Design the top member of a grill's portal. It ties two posts together and keeps them square, so that the shaft between them turns freely.

The posts are box tubes, 30 mm deep along the portal and 50 mm wide across it. Their outer faces are 976 mm apart, and the portal's top is at 920 mm above the base. The shaft's centre is at 850 mm, and the sleeves on the ropes' ends sweep up to 868.3 mm as it turns; keep clear of that.

In use the loads are small. The worst comes in assembly, when the portal and the frame hanging in it, about 12 kg, are lifted by the middle of this member. It stays outdoors and over smoke, and rain mustn't collect in it. 300 a year.

Square stainless 304 tube, 50 x 50 x 2 mm, has the same width as the posts, so the faces run through flush and the welds grind flat. Lifting by the middle gives 120 N x 976 / 4 = 29 Nm, only about 5 MPa.

Both ends are mitred, which closes bar and posts against rain without end caps. Since the bar is 50 mm high and the posts only 30 mm deep, a 45 degree cut wouldn't match. Each end is cut 31 degrees off square: the top is 976 mm long and the underside 916 mm.

The underside comes at 870 mm, 1.7 mm above the sleeves' sweep. The bar needs a saw, a welding jig and passivation, and no holes.

The model, in CadQuery:

```python
"""Crossbar, lying along Z with its top toward +X; the origin is its middle, 895 mm above the base."""

import cadquery as cq

PORTAL_L = 976
TUBE, POST_D, TUBE_WALL, TUBE_R = 50, 30, 2, 3
w = TUBE
h = TUBE
wall = TUBE_WALL
r = TUBE_R
length = PORTAL_L
mate = POST_D

bore = (
    cq.Workplane("XY")
    .box(w - 2 * wall, h - 2 * wall, length)
    .edges("|Z")
    .fillet(r - wall)
)
tube = cq.Workplane("XY").box(w, h, length).edges("|Z").fillet(r).cut(bore)

# side view of the mitred bar, drawn wider than the tube
z_long = length / 2 + mate / 2
z_short = length / 2 - 3 * mate / 2
mitred = (
    cq.Workplane("XZ")
    .polyline([(w, -z_long), (w, z_long), (-w, z_short), (-w, -z_short)])
    .close()
    .extrude(h, both=True)
)

result = tube.intersect(mitred)
```
